This part ties an electric motor's mount to the thin plastic nose of a small aircraft. Its front face is 21.5 mm aft of the nose datum, where the shells leave an oval about 80 mm wide and 73 mm high inside, growing toward the rear. The mount bears on that face with four M3 screws on a 61 mm circle, at 45° to the vertical, and centres itself with a 52.8 mm spigot; the 50 mm motor goes in and out from the front together with three 3.5 mm leads on its right side. A sensor of 4.5 × 2.5 × 8 mm looks forward from 29.5 mm above the shaft's axis. Loads are 45 N of thrust, 1.5 N m of torque and about 300 N across the axis in a hard landing. Thirty a year.

The shells are too thin to take screws, so the ring must spread the motor's load into them over a wide bond. Its outside follows their inner surface for 8 mm of length, with 0.15 mm for adhesive. That gives roughly 2,400 mm², and the 300 N of a hard landing comes to about 0.13 N/mm².

The bore is 53 mm, which centres the spigot with 0.1 mm of play all round and lets the motor through. On the right a notch 16 mm high goes 5 mm deeper than the bore, so the leads come out with the motor and needn't be cut.

Four holes take threaded inserts for the M3 screws, because threads in the plastic itself would wear out with servicing. They leave 2 mm of wall to the bore. A small slot above, right through the ring, holds the sensor.

The outside is an oval that changes along its length. Sintered nylon gives that shape directly, and at this volume neither a mould nor five-axis milling makes sense.

CAD program (FreeCAD, mm):

```python
"""Nose ring."""

import math
import FreeCAD as App
import Part
from FreeCAD import Vector

UPPER = 1
LOWER = -1
SECTIONS = [(0, -9, 909, 148, 16, 52), (18, -3, 908, 147, 16, 51), (36, 16, 906, 144, 15, 48), (52, 36, 903, 140, 14, 44), (69, 55, 898, 135, 13, 38),
            (94, 78, 888, 126, 11, 29), (119, 97, 876, 117, 9, 21), (168, 130, 851, 100, 5, 10), (217, 160, 825, 86, 2, 4), (266, 188, 800, 74, 1, 2),
            (323, 219, 781, 64, 0, 2), (382, 250, 777, 57, 0, 2), (454, 289, 782, 52, 0, 2), (527, 327, 793, 48, 0, 2), (600, 366, 808, 45, 0, 2),
            (700, 419, 833, 42, 0, 2), (790, 467, 858, 40, 0, 2), (878, 514, 885, 38, 0, 2), (1060, 611, 941, 34, 0, 2), (1240, 707, 996, 30, 0, 2),
            (1428, 807, 1054, 26, 0, 2)]
CAMBER, REFLEX = 0.28, 0.6  # self-stable camber line, which dips under the chord behind 60 % and trims the wing at cruising speed
SKIN = 0.6
GLUE = 0.15
PLAY = 0.2
INDEX = {"r": 29.5, "sensor": (4.5, 2.5, 8)}  # two magnets and a Hall switch park the propeller level
MOUNT = {"rear": 21.5, "circle": 61}
RING_BORE, RING_LENGTH, RING_NOTCH = 53, 8, (10, 16)
WALL_X = 100
INSERT = {3: (4, 4)}  # outside and length


def smooth_curve(xs, ys):
    """A natural cubic spline through the points, as a function of x."""
    bend, sweep = [0.0] * len(xs), [0.0] * len(xs)
    for i in range(1, len(xs) - 1):
        a, b = xs[i] - xs[i - 1], xs[i + 1] - xs[i]
        pivot = 2 * (a + b) + a * sweep[i - 1]
        sweep[i], bend[i] = -b / pivot, (6 * ((ys[i + 1] - ys[i]) / b - (ys[i] - ys[i - 1]) / a) - a * bend[i - 1]) / pivot
    for i in range(len(xs) - 2, 0, -1):
        bend[i] += sweep[i] * bend[i + 1]

    def at(x):
        i = min(max(sum(knot <= x for knot in xs) - 1, 0), len(xs) - 2)
        step = xs[i + 1] - xs[i]
        t = (x - xs[i]) / step
        return (1 - t) * ys[i] + t * ys[i + 1] + step ** 2 / 6 * (((1 - t) ** 3 - (1 - t)) * bend[i] + (t ** 3 - t) * bend[i + 1])
    return at


SPAN_X, *SPAN_COLUMNS = zip(*[(-x, *rest) for x, *rest in SECTIONS[:0:-1]], *SECTIONS)
lead, trail, depth, hump, tail = (smooth_curve(SPAN_X, column) for column in SPAN_COLUMNS)


def sin(degrees):
    return math.sin(math.radians(degrees))


def cos(degrees):
    return math.cos(math.radians(degrees))


def spread(first, last, steps):
    return [first + (last - first) * k / steps for k in range(steps + 1)]


def solve(rising, low, high):
    """Where a rising function passes nought."""
    for _ in range(26):
        middle = (low + high) / 2
        low, high = (low, middle) if rising(middle) > 0 else (middle, high)
    return low


def aerofoil(front, back, deep, crown, full, turn, face):
    """Station and height on a section: NACA four-digit thickness on a reflexed camber line. turn runs from 0 at the nose to 180 at the tail."""
    u = (1 - cos(turn)) / 2
    half = 5 * deep * (0.2969 * sin(turn / 2) - 0.126 * u - 0.3516 * u ** 2 + 0.2843 * u ** 3 - 0.1036 * u ** 4) + full * u ** 4 * cos(turn / 2)
    camber = CAMBER * (back - front) * (1 - crown / hump(0)) * u * (1 - u) * (REFLEX - u) + crown * sin(180 * u) ** 2
    return front + u * (back - front), camber + face * half


def skin_point(x, turn, face, out=0):
    """Station and height of a point that lies `out` beyond the inside of the skins."""
    def inside(x, turn):
        return aerofoil(lead(x) + SKIN, trail(x) - SKIN, depth(x), hump(x), tail(x), turn, face)
    (station, z), before, after, inboard, outboard = inside(x, turn), inside(x, turn - 0.01), inside(x, turn + 0.01), inside(x - 0.5, turn), inside(x + 0.5, turn)
    run = math.dist(before, after) * face
    aft, up = (before[1] - after[1]) / run, (after[0] - before[0]) / run
    reach = out * math.hypot(1, (outboard[0] - inboard[0]) * aft + (outboard[1] - inboard[1]) * up)
    return station + aft * reach, z + up * reach


def height(x, station, face, out=0):
    return skin_point(x, solve(lambda turn: skin_point(x, turn, face, out)[0] - station, 0, 180), face, out)[1]


def ring(circle, count=4, first=45):
    return [(circle / 2 * cos(first + 360 * k / count), circle / 2 * sin(first + 360 * k / count)) for k in range(count)]


def insert_holes(places, thread=3):
    outside, length = INSERT[thread]
    return [Part.makeCylinder(outside / 2, 2 * (length + 3), place - Vector(0, length + 3, 0), Vector(0, 1, 0)) for place in places]


def nose_section(station):
    """The inside of the shells across the nose."""
    half = solve(lambda x: skin_point(x, 0, UPPER, -GLUE)[0] - station, 0, WALL_X)
    points = [Vector(half * cos(turn), -station, height(half * cos(turn), station, UPPER if turn < 180 else LOWER, -GLUE) if turn % 180 else 0) for turn in range(0, 360, 15)]
    curve = Part.BSplineCurve()
    curve.interpolate(points, PeriodicFlag=True)
    return Part.Wire([curve.toShape()])


def slot(width, tall, x, z):
    """A box through the ring, centred on x and z."""
    return Part.makeBox(width, 3 * RING_LENGTH, tall, Vector(x - width / 2, -MOUNT["rear"] - 1.5 * RING_LENGTH, z - tall / 2))


firewall = Part.makeLoft([nose_section(station) for station in spread(MOUNT["rear"], MOUNT["rear"] + RING_LENGTH, 2)], True, False)
bore = Part.makeCylinder(RING_BORE / 2, 3 * RING_LENGTH, Vector(0, -MOUNT["rear"] - 1.5 * RING_LENGTH, 0), Vector(0, 1, 0))
firewall = firewall.cut(bore)
firewall = firewall.cut(slot(*RING_NOTCH, RING_BORE / 2, 0))  # the motor's leads come out with it
firewall = firewall.cut(slot(INDEX["sensor"][0] + PLAY, INDEX["sensor"][1] + PLAY, 0, INDEX["r"]))
for hole in insert_holes([Vector(x, -MOUNT["rear"], z) for x, z in ring(MOUNT["circle"])]):
    firewall = firewall.cut(hole)

result = firewall
Part.show(result)
```
